Between the stepper motor's frame and the palm of a rover's gripper sits one flat adapter, made once a year. Above it is the frame's underside, 50 by 42 mm, through which four M3 screws on a 31 mm square reach the motor from below; beneath it stand the palm's two feet, 11 mm wide and 10 mm thick, with M4 threads 15.5 mm either side of the motor's axis along the 50 mm direction, and a 16 mm coupling turns on the axis, its top 2 mm below the adapter. The gripper may hold 5 kg level, 140 mm from here, in the direction in which the feet are thinnest, and the frame must lie flat on the adapter.

Since the frame lies flat on top, the palm's screws must sink into the plate. An M4 countersink is 2.2 mm deep, so I take 3 mm. The outline, 46 by 42 mm, stays within the frame. Laser cutting gives that and the holes in 6061; the palm's holes are then drilled and countersunk.

The load makes 49 N × 0.14 m = 6.9 N m. The motor's screws, 31 mm apart, answer with 222 N on each side, 10.5 mm from the feet's edges. There the central hole leaves 32 mm of plate, and the stress is 48 MPa, well within the alloy.

That hole is 17 mm wide and lets the motor's shaft through to the coupling. The motor's four screws clamp plate, frame and motor together; with them out and the coupling loosened, the whole palm comes off.

CAD program (build123d, mm):

```python
"""Palm flange."""

from build123d import *

CLEAR = {3: 3.4, 4: 4.5, 5: 5.5, 6: 6.6, 8: 9}
SINK = 2.24  # ISO 10642 head, in thread diameters
FRAME = 50
FRAME_L = 42
STEPPER_HOLES = 31
PALM_FLANGE_T = 3
PALM_GAP = 20
PALM_LEG = 11
COUPLING_D = 16
HANGING = (Align.CENTER, Align.CENTER, Align.MAX)


def corners_of(length, width, centre=(0, 0)):
    return [(centre[0] + i * length / 2, centre[1] + j * width / 2) for i in (-1, 1) for j in (-1, 1)]


def at(points, z=0):
    return [Pos(x, y, z) for x, y in points]


def drill(places, d, depth=None):
    """Holes along -z of each place, right through if no depth is given."""
    with Locations(*places):
        if depth:
            Cylinder(d / 2, depth, align=HANGING, mode=Mode.SUBTRACT)
        else:
            Hole(d / 2)


def countersink(places, m):
    with Locations(*places):
        CounterSinkHole(CLEAR[m] / 2, SINK * m / 2, counter_sink_angle=90)


PALM_SCREWS = [(s * (PALM_GAP + PALM_LEG) / 2, 0) for s in (-1, 1)]

with BuildPart() as flange:
    with BuildSketch():
        RectangleRounded(FRAME - 4, FRAME_L, 3)
    extrude(amount=PALM_FLANGE_T)
    drill([Pos()], COUPLING_D + 1)
    drill(at(corners_of(STEPPER_HOLES, STEPPER_HOLES)), CLEAR[3])
    countersink(at(PALM_SCREWS, PALM_FLANGE_T), 4)

result = flange.part
```
